- Draws cooling air up through a drone motor and throws it out sideways. It spins with the motor's bell.
- Datum: the bell's flat top face, 142 mm across, z up.
- The bell has six 25 mm air holes on a 76 mm circle, and three M3 threads on a 94 mm circle, spaced evenly between the holes.
- On the axis stands the rotor hub, about 47.5 mm across between z = 11 and 15. Other parts of the hub come down to z = 21.
- Half of the motors turn clockwise and half the other way; one part must serve both.
- Up to 3,080 rpm. Warm air, spray mist.
- 80,000 a year.

Air should enter mainly through the bell's holes, so the fan is a lid with vanes beneath it. A 2 mm plate, 142 mm across like the bell, lies 7 mm above the bell's face. Under it, 24 vanes fill the outer 19 mm. They are straight and radial, so they pump equally in both directions.

In the middle a collar rises to z = 15 and turns in to a 50 mm opening. That leaves about 1.2 mm round the hub, which limits air drawn from above while nothing rubs.

Three 7 mm bosses stand on the bell and take M3 screws.

I mould it in PA6-GF30 for stiffness in warm air. Speed hardly loads it: the rim moves at 23 m/s, and the hoop stress is 1,360 × 23² = 0.7 MPa. Vanes and collar all open downward with draft, so a plain two-part mould makes it.

The part in CadQuery (millimetres):

```python
"""Motor fan. The bell's top face, from which the brief measures, lies at z = 41 here."""

import cadquery as cq

FAN_D = 142
BELL_TOP = 41
FAN_TOP = 50
FAN_SCREW_R = 47


def facing_down(z):
    """A workplane at height z whose normal points to the bell."""
    return cq.Workplane(cq.Plane(origin=(0, 0, z), xDir=(1, 0, 0), normal=(0, 0, -1)))


disc = (
    cq.Workplane("XZ")
    .polyline([(28.5, FAN_TOP - 2), (FAN_D / 2, FAN_TOP - 2), (FAN_D / 2 - 0.1, FAN_TOP), (31, FAN_TOP), (30.5, FAN_TOP + 6),
               (25, FAN_TOP + 6), (25.1, FAN_TOP + 4), (28.2, FAN_TOP + 4)])
    .close()
    .revolve(360, (0, 0, 0), (0, 1, 0))
    .faces(">Z")
    .edges(cq.selectors.RadiusNthSelector(-1))
    .fillet(1)
)

blades = (
    facing_down(FAN_TOP - 2)
    .polarArray(61, 7.5, 360, 24)
    .rect(19, 1.8)
    .extrude(FAN_TOP - 2 - BELL_TOP, taper=1)
)

bosses = (
    facing_down(FAN_TOP - 2)
    .polarArray(FAN_SCREW_R, 0, 360, 3)
    .circle(7 / 2)
    .extrude(FAN_TOP - 2 - BELL_TOP, taper=1)
)

screw_holes = (
    facing_down(FAN_TOP)
    .polarArray(FAN_SCREW_R, 0, 360, 3)
    .circle(3.5 / 2)
    .extrude(FAN_TOP - BELL_TOP, taper=0.6)
)

result = disc.union(blades).union(bosses).cut(screw_holes)
```
